A switch unit on a welding fixture needs a cover for its small circuit board. The cover also carries a swivelling plug elbow. Origin: on the flat carrier below, under the swivel axis, at the elbow's bearing face; x away from the elbow.

- It is bonded to the carrier between two ribs 18.4 mm apart; room to x = 30 and z = 21.
- Elbow spigot: 9 mm, axis along x at z = 8.3, sealed by a 9 x 1.5 mm O-ring. A retaining clip, 11.2 mm across, sits 3.6 mm in from the bearing face.
- Board 13 x 14 x 1 mm, centred at x = 19, top at z = 12.7; plugs and leads fill the space below.
- Three lights at x = 17.1, 20.4 and 23.7, through a glued lens 11.6 x 11 mm with 2 mm light pipes.
- M4 screw sleeve, 6 mm, at (9.3, 3.6); its 8 mm collar bears at z = 16.2.
- Spatter and dust. 1,200 a year.

The cover is an open box with many small seats, so it is injection moulded in PBT-GF30 with 1.6 mm walls. The mould parts at the rim. One slide forms the elbow's end, so the hole, gland and bearing face stay true to each other.

The box is 18 mm wide and 18.7 mm high, which leaves 0.2 mm a side for adhesive. A boss 15 mm across and 1.7 mm long gives the elbow its bearing face and makes room for the O-ring. The gland is 11.3 mm across and 2.1 mm deep, so the ring is squeezed 0.35 mm radially and end play doesn't change it. The 9.2 mm hole guides the spigot. The clip closes behind the end wall, but the wall's 1° draft narrows the gap from 0.25 mm at the clip's lowest point to 0.06 mm at its highest. Moulding tolerances can use that up and bind the elbow, so before the mould is made the wall's inner face must move 0.2 mm toward the elbow, which leaves at least 0.26 mm.

Four ribs reach 0.8 mm over the board's edges and set its height. The roof has a 0.5 mm deep lens seat with three 2.2 mm holes. It slopes down toward the elbow, and a round recess there takes the screw's collar.

The part in FreeCAD (millimetres):

```python
"""Connector block. The brief's origin lies at x = -6.5, y = 0, z = 3.8 here; the axes run the same way."""

import math

import FreeCAD as App
import Part
from FreeCAD import Vector

LEAD = 0.3  # chamfer at the mouth of a hole
GLAND_W = 2.1
GLAND_DEPTH = 1.15
DRAFT, WALL, CORE_R, ROOT_R = 1, 1.6, 1, 0.5  # upright and floor corners of the hollows
SKIRT_H = 1.6
FLANGE_T = 2.2
FLANGE_Z = SKIRT_H + FLANGE_T
BLOCK_FROM, BLOCK_KNEE, BLOCK_TO, BLOCK_W, BLOCK_R, KNEE_R = -4.8, 7.5, 21, 18, 1, 4
BLOCK_LOW, BLOCK_HIGH = 20, 22.5
FIX_AT = (2.8, 3.6)
SLEEVE_HOLE = 6.2
COLLAR_D = 8
LENS_X = 13.9
LENS_L = 11.6
LENS_CHORD = 11
LENS_SUNK, LENS_PLAY = 0.5, 0.15
LENS_Z = BLOCK_HIGH - LENS_SUNK
LED_PITCH = 3.3
PIPE_HOLE = 2.2
LED_XS = [LENS_X + k * LED_PITCH for k in (-1, 0, 1)]
BOARD_Z = 15.5
BOARD_W = 14
BOARD_T = 1
LEDGE, LEDGE_T, LEDGE_PITCH = 0.8, 0.9, 6.5  # four ribs over the board's edges
ELBOW_W = 16
ELBOW_PLAY = 0.3
JOURNAL_D, JOURNAL_L = 15, 1.7  # boss on the block's end: the elbow bears on its face, and its gland holds the O-ring round the spigot
SWIVEL_Z = FLANGE_Z + ELBOW_PLAY + ELBOW_W / 2
SPIGOT_D = 9
SPIGOT_PLAY = 0.2
CLIP_AT = 3.6


def panel(x0, x1, y0, y1, r, z):
    """The outline of a rectangle at height z, with its corners rounded if r is not 0."""
    if not r:
        return Part.makePolygon([Vector(x0, y0, z), Vector(x1, y0, z), Vector(x1, y1, z), Vector(x0, y1, z), Vector(x0, y0, z)])
    corners = [(x1 - r, y0 + r, 270), (x1 - r, y1 - r, 0), (x0 + r, y1 - r, 90), (x0 + r, y0 + r, 180)]
    arcs = [Part.makeCircle(r, Vector(x, y, z), Vector(0, 0, 1), a, a + 90) for x, y, a in corners]
    edges = []
    for arc, following in zip(arcs, arcs[1:] + arcs[:1]):
        edges.append(arc)
        edges.append(Part.makeLine(arc.valueAt(arc.LastParameter), following.valueAt(following.FirstParameter)))
    return Part.Wire(edges)


def drafted(x0, x1, y0, y1, r, z0, z1, draft=DRAFT):
    """A panel at z0, narrowing by the mould's draft toward z1."""
    inset = (z1 - z0) * math.tan(math.radians(draft))
    start = panel(x0, x1, y0, y1, r, z0)
    end = panel(x0 + inset, x1 - inset, y0 + inset, y1 - inset, r - inset if r else 0, z1)
    return Part.makeLoft([start, end], True, True)


def block_profile(under):
    """Seen along y: level under the lens, then falling toward the elbow."""
    outline = [
        (BLOCK_FROM, 0),
        (BLOCK_TO, 0),
        (BLOCK_TO, BLOCK_HIGH - under),
        (BLOCK_KNEE, BLOCK_HIGH - under),
        (BLOCK_FROM, BLOCK_LOW - under),
        (BLOCK_FROM, 0),
    ]
    side = Part.Face(Part.makePolygon([Vector(x, -BLOCK_W, z) for x, z in outline]))
    profile = side.extrude(Vector(0, 2 * BLOCK_W, 0))
    knee = Vector(BLOCK_KNEE, 0, BLOCK_HIGH - under)
    return profile.makeFillet(KNEE_R - under, [e for e in profile.Edges if e.CenterOfMass.distanceToPoint(knee) < 0.001])


def block_room():
    side = BLOCK_W / 2
    room = drafted(BLOCK_FROM + WALL, BLOCK_TO - WALL, WALL - side, side - WALL, CORE_R, FLANGE_Z, BLOCK_HIGH)
    room = room.common(block_profile(WALL))
    ceiling = [e for e in room.Edges if abs(e.CenterOfMass.z - (BLOCK_HIGH - WALL)) < 0.001]
    room = room.makeFillet(ROOT_R, [max(ceiling, key=lambda e: e.CenterOfMass.x)])  # runs on all round the ceiling
    ledge_z = BOARD_Z + BOARD_T
    ledge_y = (BOARD_W - 2 * LEDGE + WALL) / 2
    for x in (LENS_X - LEDGE_PITCH / 2, LENS_X + LEDGE_PITCH / 2):  # the board lies on these
        for y in (-ledge_y, ledge_y):
            room = room.cut(drafted(x - LEDGE_T / 2, x + LEDGE_T / 2, y - WALL / 2, y + WALL / 2, 0,
                                    ledge_z, ledge_z + BLOCK_HIGH - BOARD_Z, -DRAFT))
    # boss under the screw's seat
    boss = Part.makeCone(COLLAR_D / 2 + 1, COLLAR_D / 2 + 1.2, BLOCK_HIGH - BLOCK_LOW + WALL, Vector(*FIX_AT, BLOCK_LOW - WALL))
    return room.cut(boss)


block = drafted(BLOCK_FROM - 2, BLOCK_TO, -BLOCK_W / 2, BLOCK_W / 2, BLOCK_R, FLANGE_Z, BLOCK_HIGH)
block = block.common(block_profile(0))
block = block.cut(block_room())

lens_l, lens_w = LENS_L + 2 * LENS_PLAY, LENS_CHORD + 2 * LENS_PLAY
block = block.cut(Part.makeBox(lens_l, lens_w, LENS_SUNK, Vector(LENS_X - lens_l / 2, -lens_w / 2, LENS_Z)))
for x in LED_XS:
    block = block.cut(Part.makeCylinder(PIPE_HOLE / 2, WALL, Vector(x, 0, BLOCK_HIGH - WALL)))

block = block.cut(Part.makeCone(COLLAR_D / 2 + 0.1, COLLAR_D / 2 + 0.2, BLOCK_HIGH - BLOCK_LOW, Vector(*FIX_AT, BLOCK_LOW)))
block = block.cut(Part.makeCylinder(SLEEVE_HOLE / 2, WALL, Vector(*FIX_AT, BLOCK_LOW - WALL)))

swivel = Vector(BLOCK_FROM - JOURNAL_L, 0, SWIVEL_Z)
inward = Vector(1, 0, 0)
gland_r = SPIGOT_D / 2 + GLAND_DEPTH
block = block.fuse(Part.makeCone(JOURNAL_D / 2, JOURNAL_D / 2 + 0.1, JOURNAL_L, swivel, inward))
block = block.cut(Part.makeCylinder((SPIGOT_D + SPIGOT_PLAY) / 2, CLIP_AT, swivel, inward))
block = block.cut(Part.makeCylinder(gland_r, GLAND_W, swivel, inward))
block = block.cut(Part.makeCone(gland_r + LEAD, gland_r, LEAD, swivel, inward))

result = block.removeSplitter()
Part.show(result)
```
